Eighteen cables, mostly 4 to 6 mm thick, pass through a window in the front bulkhead of a floor robot. Each must be held there, so that a tug never reaches the plug at its front end.

The bulkhead is 3 mm steel. Measure x from the window's middle and z from its lower edge; the window is 300 mm wide. The cables cross that edge at x = -126, -112, -96, -80, -62, -45, -22, 2, 20, 35, 53, 71, 84, 96, 108, 120, 132 and 144. They should lie level with the edge as they pass to the rear. Other units start 35 mm behind the bulkhead.

Allow for a 50 N pull on any cable. Fitters work from above, with ordinary cable ties. One per robot, 1,500 a year.

Each cable needs its own bar to be tied to, at its own x. Separate clips would mean eighteen parts to place, so I cut all the bars into one strip of 3 mm S235.

The strip is 306 mm long and 22 mm wide. It stands off the bulkhead's rear face with its top at the window's lower edge, so the cables run straight across it. Nineteen slots, 10 mm long, leave a 5 mm bar under every cable and a wider one at each end, so every cable has a slot on both sides for its tie. Where cables are 12 mm apart the slot is still 7 mm wide.

The strip is flat and has no folded edge, because a 50 N pull at such a short reach hardly loads it. One long edge is welded to the bulkhead, and both are powder coated together. The slots' corners have 1.5 mm radii.

The part in build123d (millimetres):

```python
"""Tie rail."""

import math
from build123d import *

X, Y, Z = Vector(1, 0, 0), Vector(0, 1, 0), Vector(0, 0, 1)
CUT = Mode.SUBTRACT
SHEET = 3


def outline(corners):
    """A face in the XY plane through corners (u, v) or (u, v, radius)."""
    points, turns = [Vector(c[0], c[1]) for c in corners], []
    for k, (corner, p) in enumerate(zip(corners, points)):
        if len(corner) < 3 or not corner[2]:
            turns.append([p])
            continue
        a, b = (points[k - 1] - p).normalized(), (points[(k + 1) % len(points)] - p).normalized()
        half, r = math.acos(a.dot(b)) / 2, corner[2]
        turns.append([p + a * (r / math.tan(half)), p + (a + b).normalized() * (r / math.sin(half) - r), p + b * (r / math.tan(half))])
    edges = []
    for before, turn in zip(turns[-1:] + turns, turns):
        if (turn[0] - before[-1]).length > 1e-6:
            edges.append(Edge.make_line(before[-1], turn[0]))
        if len(turn) == 3:
            edges.append(Edge.make_three_point_arc(*turn))
    return Face(Wire(edges))


def oblong(u0, u1, v0, v1, r=0):
    return [(u0, v0, r), (u1, v0, r), (u1, v1, r), (u0, v1, r)]


def across(axis, at):
    """The sketch plane across an axis: (y, z) across x, (x, z) across y, (x, y) across z."""
    return {"x": Plane.YZ.offset(at), "y": Plane.XZ.offset(-at), "z": Plane.XY.offset(at)}[axis]


def prism(axis, corners, start, end, mode=Mode.ADD):
    """Extrudes an outline along an axis."""
    way = {"x": X, "y": Y, "z": Z}[axis]
    return extrude(across(axis, min(start, end)) * outline(corners), amount=abs(end - start), dir=way, mode=mode)


def block(x0, x1, y0, y1, z0, z1, r=0, mode=Mode.ADD):
    return prism("z", oblong(x0, x1, y0, y1, r), z0, z1, mode)


RAIL_W = 22
FEEDER_XS = (108, 120, 132)
ENABLE_XS = (144, -112)
EDGE_X = -126
PLUGS = {  # on the control board: reference, pins, place
    "right brush": ("J2", 2, -96, -41), "right driver": ("J3", 3, -80, -41), "front pump": ("J4", 2, -62, -41), "rear pump": ("J5", 2, -45, -41),
    "deck lift": ("J6", 5, -22, -41), "squeegee lift": ("J7", 5, 2, -41), "drain valve": ("J8", 2, 20, -41), "water valve": ("J9", 2, 35, -41),
    "supply": ("J1", 4, 53, -41), "left driver": ("J10", 3, 71, -41), "rinse valve": ("J11", 2, 84, -41), "left brush": ("J12", 2, 96, -41),
    "waste level": ("J13", 2, -90, 41), "light strip": ("J14", 2, -72, 41), "status lamp": ("J15", 2, -54, 41), "computer": ("J16", 3, 40, 41),
    "clean level": ("J17", 2, 90, 41),
}

bars = sorted([EDGE_X - 12, EDGE_X, *ENABLE_XS, *[x for _, _, x, y in PLUGS.values() if y < 0], *FEEDER_XS, ENABLE_XS[0] + 12])
with BuildPart() as rail:
    block(bars[0] - 6, bars[-1] + 6, -RAIL_W / 2, RAIL_W / 2, -SHEET, 0, 2)
    for a, b in zip(bars, bars[1:]):
        block(a + 2.5, b - 2.5, -5, 5, -SHEET, 0, 1.5, CUT)

result = rail.part
```
